- Backs the seam where the upper and lower skins of a drone's tail panel meet at the leading edge, and joins the two.
- The skins are 0.75 mm ASA and meet on the chord plane with a gap of about 0.2 mm.
- Outside section: symmetrical NACA four-digit, 250 mm chord, 28 mm deep, constant along the panel.
- End fittings stand 615 mm apart.
- Behind the nose, foam liners begin at 12 mm and ribs at 22 mm.
- Bonded to both skins with a 0.1 mm glue line.
- Load: air pressure of about 400 Pa at 25 m/s, and knocks in handling.
- Outdoors, up to 40 °C.
- Two per aircraft, 120 a year.

A butt seam between two 0.75 mm edges has almost no area to glue, and it sits where the tail gets knocked. The strip gives each skin a lap of about 13 mm instead.

It is the same ASA as the skins, so it bonds with the same adhesive and expands with them. The wall is 0.75 mm. Its outside follows the inside of the leading edge, 0.85 mm in: skin plus glue line.

The rim ends 11 mm behind the nose, 1 mm before the liners, and well ahead of the ribs, so the strip runs unbroken along the panel. At 614 mm it has 0.5 mm free at each end. The shape is a small gutter, 14 mm across at its rim, 10 mm deep and narrowing to the nose, so it comes off a raised forming tool without undercut.

CAD program (build123d, mm):

```python
"""Tail nose strip."""

import math
from build123d import *

BOND = 0.1
PLY = 3
THICK_PLY = 6
Z = Vector(0, 0, 1)
UP = (Align.CENTER, Align.CENTER, Align.MIN)
CUT, KEEP = Mode.SUBTRACT, Mode.INTERSECT
SKIN = 0.75
CHORD, DEPTH, TIP_CHORD, TIP_DEPTH, TIP_SWEEP, CAMBER = 340, 51, 190, 24, 75, 0.04
BOOM_X = 695
SADDLE_W = 50
TIP_X = 1850
CENTRE_X, ROOT_X = BOOM_X - SADDLE_W / 2, BOOM_X + SADDLE_W / 2
CENTRE_RIB_X = [130 + k * (CENTRE_X - PLY / 2 - 130) / 3 for k in range(4)]
NOSE_LAP = 11
FLAP_L = 650
FLAP_EDGE = 1.2
FLAP_START = 6  # where the tail's control surface begins, along its hinge from TAIL_SERVO_X
FLAP_END = FLAP_START + FLAP_L + 1
BAY = (4, 40)
TAIL_CHORD = 250
TAIL_DEPTH = 28
TAIL_SERVO_X = 86
TAIL_SKIN = (TAIL_SERVO_X + BAY[1] + 2, TAIL_SERVO_X + FLAP_END)


def cos(degrees):
    return math.cos(math.radians(degrees))


def at(origin, z=Z, x=None):
    """The place whose own z and x point these ways."""
    return Plane(origin, x_dir=x, z_dir=z).location


def curve(points, periodic=False):
    return Edge.make_spline([Vector(p) for p in points], periodic=periodic, parameters=list(range(len(points) + periodic)))


def closed(*edges):
    """The face inside a chain of edges, with straight lines across its gaps."""
    gaps = [(a @ 1, b @ 0) for a, b in zip(edges, edges[1:] + edges[:1])]
    return Face(Wire([*edges, *(Edge.make_line(p, q) for p, q in gaps if (p - q).length > 1e-5)]))


def skinned(faces, ruled=False):
    return Solid.make_loft([f.outer_wire() for f in faces], ruled)


def wing_at(x):
    f = (x - ROOT_X) / (TIP_X - ROOT_X)
    return TIP_SWEEP * f, CHORD + (TIP_CHORD - CHORD) * f, DEPTH + (TIP_DEPTH - DEPTH) * f, CAMBER


ROOT, TAIL = wing_at(ROOT_X), (0, TAIL_CHORD, TAIL_DEPTH, 0)


def foil(u, chord, depth, camber, side):
    """A point of a NACA four-digit section at u of its chord; the trailing edge is 2.4 thick."""
    half = 5 * depth * (0.2969 * math.sqrt(u) - 0.126 * u - 0.3516 * u ** 2 + 0.2843 * u ** 3 - 0.1036 * u ** 4)
    line = camber * chord * ((0.8 * u - u * u) / 0.16 if u < 0.4 else (0.2 + 0.8 * u - u * u) / 0.36)
    return Vector(0, chord * u, line + side * (half + FLAP_EDGE * u))


def foil_side(x, section, side, inset=0.0, end=1.0, rise=0.0, count=16):
    """The upper or lower line of a section, from the nose to that share of the chord."""
    nose, *shape = section
    points = [Vector(0, inset, 0)]
    for k in range(1, count + 1):
        u = end * (1 - cos(90 * k / count))
        along = (foil(u + 1e-5, *shape, side) - foil(u - 1e-5, *shape, side)).normalized()
        points.append(foil(u, *shape, side) + Vector(0, along.Z, -along.Y) * side * inset)
    points[-1] = Vector(0, shape[0] * end - inset * (end == 1), points[-1].Z)
    return [p + Vector(x, nose, rise) for p in points]


def foil_face(x, section, inset=0.0, end=1.0, rise=0.0):
    upper, lower = (foil_side(x, section, side, inset, end, rise) for side in (1, -1))
    return closed(curve(lower[:0:-1] + upper))


NOSES = {  # from and to along the span, and the sections between
    "Centre": (CENTRE_RIB_X[0] - PLY / 2, CENTRE_X - 0.5, lambda x: ROOT), "Left": (ROOT_X + THICK_PLY + 2, TIP_X - PLY - 2, wing_at),
    "Tail": (TAIL_SKIN[0] + 0.5, TAIL_SKIN[1] - 0.5, lambda x: TAIL)}


def nose_place(name):
    """The middle of a nose strip's rim, with x along the leading edge and z pointing ahead."""
    x0, x1, sections = NOSES[name]
    a, b = (Vector(x, sections(x)[0] + NOSE_LAP, 0) for x in (x0, x1))
    return at((a + b) / 2, (b - a).cross(Z), b - a)


def nose_body(name, inset, depth):
    """The leading edge, so far inside the skin's outside; it runs past the strip's ends, and so far back."""
    x0, x1, sections = NOSES[name]
    faces = [foil_face(x, sections(x), inset, depth / sections(x)[1]) for x in (x0 - 15, x1 + 15)]
    return nose_place(name).inverse() * skinned(faces, True)


def nose_room(name):
    return nose_body(name, 2 * SKIN + BOND, NOSE_LAP + 9)


name = "Tail"

x0, x1, _ = NOSES[name]
with BuildPart() as strip:
    add(nose_body(name, SKIN + BOND, NOSE_LAP + 6))
    add(nose_room(name), mode=CUT)
    Box(x1 - x0, 2 * DEPTH, 2 * NOSE_LAP, align=UP, mode=KEEP)

result = strip.part
```
